Heat from a motor driver's transistors has to reach the aluminium floor of a robot tub and the air above it. The datum is the floor's upper face under the board's middle. The board's underside is 27 mm up. Two soft thermal pads, 56 x 30 mm and 3.5 mm thick when free, lie under it at (±37, -13) and should be squeezed to 3 mm. M5 studs rise from the floor at (±85.5, -18) and (±85.5, 46) and clamp everything down. Two M3 screws from the board, at (0, -18) and (0, 26), reach 7 mm into the part. The bay is damp and has no fan; 100 are needed a year.

The part fills the 24 mm between floor and squeezed pads. It is a length of extruded 6063 profile, which conducts well, sawn to 92 mm and drilled.

A base 6 mm thick spreads the heat from the pads. Three feet, 12 mm wide, carry it down to the floor: the outer two stand around the studs, so the clamping force presses them on, and the middle one gives depth for the M3 threads, tapped 9 mm deep. Between the feet hang two rows of six fins, 2.5 mm thick, with 8.4 mm of air between them. They end 2 mm above the floor, so only the feet bear and a slightly uneven floor doesn't lift them. The stud holes are 5.5 mm. The temperature at full current is still to be tested.

The part in build123d (millimetres):

```python
"""Heat sink. Its feet pass the heat on to the floor; the origin lies under the middle of the board."""

from build123d import *

M5_HOLE = 5.5
POST_X = 85.5
POSTS = [(side * POST_X, y) for side in (-1, 1) for y in (-18, 46)]
SINK_Y, SINK_W, SINK_H, SINK_BASE, SINK_FOOT = 18, 92, 24, 6, 12
FIN_T, FINS = 2.5, 6  # between each two feet
BOARD_SCREWS = [(0, -18), (0, 26)]
SINK_M3 = (9, 12)  # depths of thread and of drill


def sink_section():
    """Three feet and two rows of fins under a flat base."""
    pitch = (POST_X - SINK_FOOT + FIN_T) / (FINS + 1)
    with BuildSketch() as section:
        with Locations((0, SINK_H)):
            Rectangle(2 * POST_X + SINK_FOOT, SINK_BASE, align=(Align.CENTER, Align.MAX))
            with GridLocations(POST_X, 0, 3, 1):
                Rectangle(SINK_FOOT, SINK_H, align=(Align.CENTER, Align.MAX))
            with Locations((-POST_X / 2, 0), (POST_X / 2, 0)), GridLocations(pitch, 0, FINS, 1):
                Rectangle(FIN_T, SINK_H - 2, align=(Align.CENTER, Align.MAX))
    return section.sketch


with BuildPart() as sink:
    extrude(Plane.XZ.offset(-SINK_Y) * sink_section(), amount=SINK_W / 2, both=True)
    with Locations(*[(x, y, SINK_H) for x, y in BOARD_SCREWS]):
        Hole(1.5, SINK_M3[0])
        Hole(1.25, SINK_M3[1])
    with Locations(*POSTS):
        Hole(M5_HOLE / 2)

result = sink.part
```
